A robot's last two axes cross in this part, which tilts in a fork 168 mm wide and carries the tool's reducer. Take the crossing as origin, with the bend axis along y and the tool axis down z. On the far side a reducer output, Ø130, meets it at y = 46; its screws are M10 on a 104 mm circle and stand out 35 mm. On the near side, at y = −62, a hollow journal with a Ø52 spigot is fixed by six M8 on 76 mm. Below, the tool reducer has a Ø122 body and a Ø146 flange seated at z = −150, with twelve M6 on 134 mm. Inside run a pair of mitre gears, Ø47, in grease, and a 62 × 17 mm ball bearing from z = −95 to −112. Two reamed Ø10 holes serve to zero the axes: one in the near side at x = 0, z = −100, 12 mm deep, takes a pin through the fork, and one in the −x side at y = 0, z = −140, 10 mm deep, takes a gauge that bridges to the tool flange. Peak bending torque is 2,300 N m. We build 300 a year.

The head hangs at the far end of the arm, so it is aluminium: A356, sand cast round one core that leaves the hollow for gears and grease.

Its shape is two crossing cylinders. The lower one is Ø162, which leaves 3 mm to each side of the fork and a 7 mm rim round the reducer's flange.

Gears and shaft take the middle, so a full ring of output screws does not fit. I set ten M10 in two groups of five, beside the hollow. By friction they hold 10 × 50 kN × 0.052 m × 0.15 = 3,900 N m, against a peak of 2,300. Aluminium threads must be long for that preload: the screws engage 30 mm, under a short relief.

The ball bearing's seat is 0.03 mm larger than its ring, for retaining compound, because a press fit in aluminium lets go when warm. Four M5 threads below it take a retainer. Three plugged ports let grease in and out.

CAD program (build123d, mm):

```python
"""Wrist head."""

import math
from functools import cache
from typing import NamedTuple
from build123d import *

STOCK = 4  # on cast faces that are machined
J1_MOTOR_WAY = -25
J5_Y, J6_Z, KNUCKLE_Y, KNUCKLE_FAR = 46, -192, 62, 50  # the reducers' output faces, and the near and far side of the head
KNUCKLE_R, BARREL_R, BARREL_Z = 74, 81, -180
J5_SCREW_STEP = 22.5  # degrees; the output screws stand in two groups, beside the head's hollow
ZERO_D, ZERO_DEPTH = 10, 12
J5_ZERO_R = 100


class Reducer(NamedTuple):
    """A cycloidal reducer along z: its output face is on z = 0, its input at z = length."""
    name: str
    flange: float
    circle: float
    count: int
    bolt: int
    body: float
    carrier: float
    length: float
    low: float  # the two faces of the case's flange
    high: float
    out_circle: float
    out_count: int
    out_bolt: int
    bore: float
    through: bool  # the output screws pass through the carrier
    ratio: float
    kg: float
    bare: bool = False  # it is sold without main bearings and seal


R1 = Reducer("hollow cycloidal reducer 4000 N m, i = 36", 440, 410, 16, 12, 378, 320, 125, 83, 105, 250, 12, 16, 138, False, 36, 92)
R5 = Reducer("cycloidal reducer 1000 N m, i = 171", 190, 175, 12, 8, 160, 130, 76, 59, 71, 104, 10, 10, 26, True, 171, 11.2)
R6 = Reducer("cycloidal reducer 380 N m, i = 81", 146, 134, 12, 6, 122, 100, 62, 30, 42, 60, 8, 10, 26, False, 81, 5.5)
BOND_GAP = 0.03  # for retaining compound round a ring in aluminium, where a press would let go when warm
PILOT = 0.1
PITCH = {3: 0.5, 4: 0.7, 5: 0.8, 6: 1, 8: 1.25, 10: 1.5, 12: 1.75, 16: 2, 20: 2.5}
CLEAR = {3: 3.4, 4: 4.5, 5: 5.5, 6: 6.6, 8: 9, 10: 11, 12: 13.5, 16: 17.5, 20: 22}
CAP = {3: (5.5, 2.5), 4: (7, 3), 5: (8.5, 4), 6: (10, 5), 8: (13, 6), 10: (16, 8), 12: (18, 10), 16: (24, 14), 20: (30, 17)}
X, Y, Z = Vector(1, 0, 0), Vector(0, 1, 0), Vector(0, 0, 1)
CUT = Mode.SUBTRACT


def sin(degrees):
    return math.sin(math.radians(degrees))


def cos(degrees):
    return math.cos(math.radians(degrees))


def tan(degrees):
    return math.tan(math.radians(degrees))


def facing(way, x=0, y=0, z=0):
    """The plane through a point that looks along an axis. Its own x is the piece's x, or y if it looks along x."""
    return Plane((x, y, z), Y if abs(way.X) > 0.9 else X, way)


def circle_of(d, count, first=0):
    return [(d / 2 * cos(first + 360 * k / count), d / 2 * sin(first + 360 * k / count)) for k in range(count)]


def turned(profile, at=None):
    """A profile of (radius, z) or (radius, z, fillet), revolved about z."""
    with BuildPart() as part:
        with BuildSketch(Plane.XZ) as sketch:
            Polygon(*[p[:2] for p in profile], align=None)
            for r, z, radius in (p for p in profile if len(p) > 2):
                fillet(sketch.vertices().sort_by_distance((r, z, 0))[0], radius)
        revolve(axis=Axis.Z)
    return at * part.part if at else part.part


class Holes(NamedTuple):
    """Drilled holes that go in from a plane."""
    at: Plane
    points: list
    d: float
    depth: float
    thread: float = 0
    thread_depth: float = 0
    sink: tuple = ()  # counterbore: diameter and depth
    reamed: bool = False
    pitch: float = 0  # if it is not the coarse one

    def cutters(self):
        r = self.d / 2
        mouth = (self.thread, self.thread_depth) if self.thread else self.sink
        top = [(r, -mouth[1]), (mouth[0] / 2, -mouth[1]), (mouth[0] / 2, 1)] if mouth else [(r, 1)]
        hole = turned([(0, -self.depth - r / tan(59)), (r, -self.depth), *top, (0, 1)])
        return [self.at.location * Pos(p) * hole for p in self.points]

    def seats(self, frame, lift=0):
        """Where the screws' heads bear: in the counterbores, or so far above the plane."""
        return [frame * self.at.location * Pos(x, y, lift - (self.sink[1] if self.sink else 0)) for x, y in self.points]

    def threads(self):
        ends = lambda p, z: tuple(self.at.from_local_coords((*p, z)))
        return [{"male": False, "d": self.thread, "pitch": self.pitch or PITCH[self.thread], "from": ends(p, 0), "to": ends(p, -self.thread_depth)} for p in self.points]


def tapped(at, points, m, depth):
    return Holes(at, points, round(m - PITCH[m], 1), depth + 3 * PITCH[m], m, depth)


def clear(at, points, m, depth, sunk=0):
    return Holes(at, points, CLEAR[m], depth + 1, sink=(math.ceil(CAP[m][0] + 1.5), sunk) if sunk else ())


def reamed(at, points, d, depth):
    return Holes(at, points, d, depth, reamed=True)


def zero_hole(at, depth=ZERO_DEPTH):
    return reamed(at, [(0, 0)], ZERO_D, depth)


def ports(at, points, wall):
    """Through a wall, for taper plugs DIN 906 M10 x 1."""
    return Holes(at, points, 9, max(wall + 2, 15), 10, 12, pitch=1)


class Seat(NamedTuple):
    """A round machined place between two diameters, from over a plane to a depth under it. A "bore" fits at d, a "spigot" at inner."""
    at: Plane
    d: float
    inner: float = 0
    depth: float = 0
    over: float = 0
    fit: str = ""

    def cutters(self):
        r, top = self.d / 2, self.over or 0.5
        mouth = [(r, -1), (r + 1.5, 0.5)] if self.fit == "bore" else [(r, top)]
        return [turned([(self.inner / 2, -self.depth), (r, -self.depth), *mouth, (self.inner / 2, top)], self.at)]


def machine(*features):
    """Cuts the features from the part that is being built."""
    add([cutter for feature in features for cutter in feature.cutters()], mode=CUT)


SIDES = (-1, 1)  # near and far


def case_points(r):
    return circle_of(r.circle, r.count, J1_MOTOR_WAY if r is R1 else 180 / r.count)


def output_points(r):
    if r is R5:
        return [point for k in range(-2, 3) for point in circle_of(r.out_circle, 2, k * J5_SCREW_STEP)]
    return circle_of(r.out_circle, r.out_count)


TRUNNION_POINTS, TRUNNION_SPIGOT = circle_of(76, 6), 52
J6_BEARING, J6_BEARING_Z = (25, 62, 17), -95  # 6305, open to the grease
RETAINER_D = 94
RETAINER_THREADS = tapped(facing(-Z, z=J6_BEARING_Z - J6_BEARING[2]), circle_of(78, 4, 45), 5, 11)
J6_FLOOR = facing(-Z, z=J6_Z + R6.length + 3)
J6_CASE_THREADS = tapped(facing(-Z, z=J6_Z + R6.high), case_points(R6), R6.bolt, 15)
HEAD_J5_ZERO, HEAD_J6_ZERO = zero_hole(facing(-Y, 0, -68, -J5_ZERO_R)), zero_hole(facing(-X, -BARREL_R, 0, -140), 10)
HEAD_PORTS = [ports(facing(-X, -KNUCKLE_R, -10), [(0, 0)], 51), *[ports(facing(X * side, side * BARREL_R, 0, -121), [(0, 0)], 34) for side in SIDES]]  # grease: to the mitre gears, and from under the bearing
HEAD_CUTS = [
    Seat(facing(-Z, z=BARREL_Z), 2 * BARREL_R + 10, 110, over=STOCK + 2),
    Seat(facing(-Z, z=BARREL_Z), R6.flange + 2, 100, J6_Z + R6.high - BARREL_Z),
    Seat(J6_CASE_THREADS.at, R6.body + PILOT, 30, R6.length - R6.high + 3, fit="bore"),
    Seat(J6_FLOOR, RETAINER_D + 2, 30, RETAINER_THREADS.at.origin.Z - J6_FLOOR.origin.Z),
    Seat(RETAINER_THREADS.at, J6_BEARING[1] + BOND_GAP, 12, J6_BEARING[2], fit="bore"),
    Seat(facing(Y, y=KNUCKLE_FAR), 2 * KNUCKLE_R + 16, over=STOCK + 12),
    Seat(facing(Y, y=KNUCKLE_FAR), R5.carrier + PILOT, 0, KNUCKLE_FAR - J5_Y, fit="bore"),
    Seat(facing(-Y, y=-KNUCKLE_Y), 2 * KNUCKLE_R + 16, 30, over=STOCK + 4),
    Seat(facing(-Y, y=-KNUCKLE_Y), TRUNNION_SPIGOT, 12, 46, fit="bore"),
    Seat(HEAD_J5_ZERO.at, 22, over=14),
]
HEAD_HOLES = [J6_CASE_THREADS, tapped(facing(Y, y=J5_Y), output_points(R5), R5.out_bolt, 37.5), clear(facing(Y, y=J5_Y), output_points(R5), R5.out_bolt, 4),
              tapped(facing(-Y, y=-KNUCKLE_Y), TRUNNION_POINTS, 8, 20), HEAD_J5_ZERO]


@cache
def head_skin():
    near, far, low = KNUCKLE_Y + STOCK - 1, KNUCKLE_FAR + STOCK - 1, BARREL_Z - STOCK + 1
    with BuildPart() as skin:
        add(turned([(0, -near), (KNUCKLE_R - 1.5, -near, 4), (KNUCKLE_R, 0), (KNUCKLE_R - 1.5, far, 4), (0, far)], Plane((0, 0, 0), Z, Y)))
        add(turned([(0, low - 4), (BARREL_R, low), (BARREL_R, -108, 20), (60, -82, 14), (51, -20), (0, -20)]))
    return skin.part


@cache
def head_room():
    with BuildPart() as room:
        add(turned([(0, -240), (57, -230), (57, J6_Z + R6.length - 1, 3), (24.5, J6_Z + R6.length - 1), (24.5, -36), (27, -28), (27, 30, 10), (0, 31)]))
        add(turned([(0, 0), (23, 0), (21, 100), (0, 100)], Plane((0, 0, 0), Z, -Y)))
    return room.part


with BuildPart() as head:
    add(head_skin())
    add(head_room(), mode=CUT)
    machine(*HEAD_CUTS, *HEAD_HOLES, *HEAD_PORTS, HEAD_J6_ZERO, RETAINER_THREADS)

result = head.part
```
